Background: a pad bracket on a vacuum lifter is an upright square tube that slides along a horizontal arm, which passes through windows in two of its walls. This part closes the tube's top and holds the latch.

Requirements:
- Tube: 75 square outside, wall 4, corner radius 6.
- Latch body: M20 x 1.5 on the tube's axis, hexagon 24 across flats. The first 3 mm below the hexagon have no thread. It seats 25 above the arm's top face.
- The latch pin must point squarely at holes in the arm, with half a millimetre of play a side.
- Side force on the pin: up to 300 N, about 28 below the seat. The pad's weight does not pass through here.
- The joined bracket is dipped in a bath, this end up, and no air may stay trapped above the windows.
- 800 a year.

The cap is a flat square, 75 x 75 with the tube's corner radius, cut by laser from S235 and welded on. It is 8 thick: after the 3 mm relief under the latch's hexagon, 5 mm of thread still engage, a little over three turns. The hexagon's seat takes the tilt from the side force.

Welding would pull a finished thread out of true. The M20 x 1.5 is therefore made in the welded bracket, lined up with the windows, so that the pin meets its hole.

Above the windows the tube forms a pocket. The latch's hole vents its middle, but a bracket that hangs askew in the bath would keep air in the corners. Four vents of 4 mm on a 58 mm square let it out at the corners. They lie just inside the tube's walls and well clear of the latch's hexagon.

The model, in CadQuery:

```python
"""Bracket cap."""

import cadquery as cq

M20_FINE = (20, 1.5)
BRACKET_T = 8
BRACKET_TUBE = 75
BRACKET_R = 6
CAP_VENT_D, CAP_VENTS = 4, 58  # let the air out of the bracket in the plating bath


result = (
    cq.Workplane("XY")
    .box(BRACKET_TUBE, BRACKET_TUBE, BRACKET_T, centered=(True, True, False))
    .edges("|Z")
    .fillet(BRACKET_R)
    .faces(">Z")
    .workplane(origin=(0, 0, BRACKET_T))
    .hole(M20_FINE[0])
    .faces(">Z")
    .workplane(origin=(0, 0, BRACKET_T))
    .rarray(CAP_VENTS, CAP_VENTS, 2, 2)
    .hole(CAP_VENT_D)
)
```
